- A pad welded under a 5 mm channel, joining it to two roller supports and a guide pin. The channel is part of a pallet lift.
- Datum: x outboard from the channel's centre line, y from the lift shaft's axis toward the cart's middle. Seen from above, x points right and y up.
- Roller track, screwed on from below: M8 at x = 71.5, y = ±64; 6 mm dowels at x = 71.5, y = ±30.
- Follower yoke, 92 mm long, also from below: M8 at x = −59.5, y = ±36; 6 mm dowels at x = −44.5, y = ±36.
- Guide pin below, at x = 9, y = 104.5: an 18 mm spigot, 3.5 mm high, and an M12 countersunk screw from above that may not stand proud.
- M4 threads in the channel end above x = 59.5 and −54.5, y = 2.5, and need run-out.
- Openings in the channel: 30 mm over the guide pin, and 10 mm over each M8 and dowel hole.
- Load: 3.8 kN anywhere between track and yoke.
- Wheel behind y = −75.5. Yearly number: 600.

The worst load lies midway between the two supports, 131 mm apart: 3.8 kN × 131 / 4 = 124 N m. If only the yoke's 92 mm of width resists, a 10 mm plate sees 81 MPa, without help from the channel.

Ten millimetres also gives the M8 screws 1.25 diameters of thread and the dowels a firm hold. I choose S355 for those threads.

The pad is 160 × 210 mm, enough to reach from the track's outer screws to the guide pin, and it ends where the wheel begins. The outline is laser cut. Threads and dowel holes are finished after welding, because the heat would move them.

For the guide pin there is an 18 mm bore that locates the spigot. It opens upward into a countersink, so the M12 head lies flush. Two 10 mm holes let the tap for the tread's screws run out. The pin lies to one side of the shaft, so the pad is handed.

CAD program (OpenSCAD, mm):

```openscad
// Left seat. The origin is the middle of the pad's top face, at y = 29.5 from the lift shaft's axis; x and y point as in the brief.

$fn = 96;

WIDTH = 960;
DOWEL = [6, 20];  // diameter and length, ISO 2338, tight in the seat
BEAM_IN = 298;
BEAM_W = WIDTH / 2 - BEAM_IN;
BEAM_X = BEAM_IN + BEAM_W / 2;
SEAT_SIZE = [160, 210, 10];
SEAT_Y = 235;
TREAD_X = 391.5;
TREAD_SCREW_X = 57;
TREAD_SCREW_Y = [-510, -262, 262, 510];
TRACK_SCREWS = 128;
TRACK_DOWELS = 60;
YOKE_X = 329.5;
YOKE_SCREWS = 72;
YOKE_DOWEL_X = 15;
GUIDE_X = 398;
GUIDE_Y = 160;
PIN_SPIGOT = [18, 3.5];
LIFT_Y = 264.5;
CRANK_X = 421;
CRANK_L = 28;
CRANK_SHOULDER = [21, 1];
CAM_W = 21;
CAM_X = CRANK_X + CRANK_L + CRANK_SHOULDER[1];
TRACK_X = CAM_X + CAM_W / 2;
PIN_TAP = [12, 22];
SUNK_HEAD = 2.24;
SIDES = [-1, 1];
eps = 0.01;

// The hole for an ISO 10642 screw, down from z = 0.
module countersunk(d, depth, hole) {
    head = SUNK_HEAD * d;
    rotate_extrude()
        polygon([
            [0, eps],
            [head / 2 + eps, eps],
            [hole / 2, (hole - head) / 2],
            [hole / 2, -depth - eps],
            [0, -depth - eps]
        ]);
}

// Places of a pair of holes, each side of the lift shaft's axis.
function pair(x, apart) = [for (s = SIDES) [x, LIFT_Y + s * apart / 2]];

TRACK_SCREWS_AT = pair(TRACK_X, TRACK_SCREWS);
TRACK_DOWELS_AT = pair(TRACK_X, TRACK_DOWELS);
YOKE_SCREWS_AT = pair(YOKE_X, YOKE_SCREWS);
YOKE_DOWELS_AT = pair(YOKE_X + YOKE_DOWEL_X, YOKE_SCREWS);
SEAT_HOLES = [
    [8, concat(TRACK_SCREWS_AT, YOKE_SCREWS_AT)],
    [DOWEL[0], concat(TRACK_DOWELS_AT, YOKE_DOWELS_AT)]
];
hand = -1;

thick = SEAT_SIZE[2];

module seat() {
    difference() {
        translate([0, 0, -thick])
            linear_extrude(thick)
                difference() {
                    offset(r = thick / 2)
                        square([SEAT_SIZE[0] - thick, SEAT_SIZE[1] - thick], center = true);
                    for (s = SIDES)
                        translate([TREAD_X - BEAM_X + s * TREAD_SCREW_X, hand * (TREAD_SCREW_Y[2] - SEAT_Y)])
                            circle(d = thick);
                    for (holes = SEAT_HOLES, p = holes[1])
                        translate([p[0] - BEAM_X, hand * (p[1] - SEAT_Y)])
                            circle(d = holes[0]);
                }
        translate([GUIDE_X - BEAM_X, hand * (GUIDE_Y - SEAT_Y), 0])
            countersunk(PIN_TAP[0], thick, PIN_SPIGOT[0]);
    }
}

seat();
```
